A fan rotor turns on this part in two miniature ball bearings. Heights are in mm from the outer face of the motor's base, where a label closes the opening.

- Bearings: bore 2.00, at heights 5.4 to 7.9 and 19.5 to 22.0. The lower inner ring must slide, since a spring takes up the play.
- Rotor boss: bore 2.00, heights 22.0 to 24.9, a permanent press fit. Nothing may stand above it.
- Lock washer: nylon, slit, 1.6 bore and 0.4 thick, with its lower face at height 1.6. It is pushed on from below and holds 2 N of spring force.
- The lower end must stay at least 0.5 clear of the label.
- The rotor goes in from above.
- Duty: 12,300 rpm for 40,000 hours.
- Yearly need: 600,000.

Two fits a few hundredths apart decide this part: it has to slide in the bearings and grip in the boss. It is 420 stainless steel, cut and pointed on a header, grooved while soft, then hardened. Both diameters are ground in one plunge, so they share one axis.

The running length is 1.99 mm in diameter, which gives 0.01 mm of play in the bearings. The top 2.8 mm is 2.02 mm, for 0.02 mm of grip in the boss. The thicker end never has to pass a bearing, because the rotor enters from above.

The total length is 24.2 mm, so the top is flush with the boss and the lower end stays 0.7 mm from the label. That end tapers to 1.4 mm over 0.6 mm and spreads the lock washer as it is pushed on. The groove is 1.6 mm in diameter and 0.5 mm wide. Its lower wall offers 1.1 mm² to the washer, so 2 N presses with under 2 MPa.

The model, in FreeCAD:

```python
"""Shaft. Its top is pressed into the boss.

z = 0 is its lower end, 0.7 above the outer face of the base; GROOVE_Z and YOKE_TOP are heights from that face.
"""

import FreeCAD as App
import Part
from FreeCAD import Vector

PRESS = 0.02
BEARING_BORE = 2
SHAFT_D, SHAFT_TIP, SHAFT_CHAMFER = BEARING_BORE - 0.01, 0.7, 0.15  # the lower inner ring slides under the spring
POINT_D, POINT_L = 1.4, 0.6  # spreads the lock washer, which is pushed on along the shaft
GROOVE_D, GROOVE_W, GROOVE_Z = 1.6, 0.5, 1.6
YOKE_TOP = 24.5
BOSS_BORE = 2
STAKE_H = 0.4
SHAFT_SEAT_D = BOSS_BORE + PRESS
SHAFT_L, SHAFT_SEAT_L = YOKE_TOP + STAKE_H - SHAFT_TIP, 2.8


def turned(*profile):
    """A solid about z, from its (r, z) outline."""
    points = [Vector(x, 0, z) for x, z in profile]
    face = Part.Face(Part.makePolygon(points + points[:1]))
    return face.revolve(Vector(0, 0, 0), Vector(0, 0, 1), 360)


def ring(outer_d, bore, low, high):
    return turned((bore / 2, low), (outer_d / 2, low), (outer_d / 2, high), (bore / 2, high))


r, seat, step, c = SHAFT_D / 2, SHAFT_SEAT_D / 2, SHAFT_L - SHAFT_SEAT_L, SHAFT_CHAMFER
shaft = turned(
    (0, 0), (POINT_D / 2, 0), (r, POINT_L), (r, step), (seat, step), (seat, SHAFT_L - c), (seat - c, SHAFT_L), (0, SHAFT_L)
).cut(ring(SHAFT_D + 1, GROOVE_D, GROOVE_Z - SHAFT_TIP, GROOVE_Z - SHAFT_TIP + GROOVE_W))

result = shaft
Part.show(result)
```
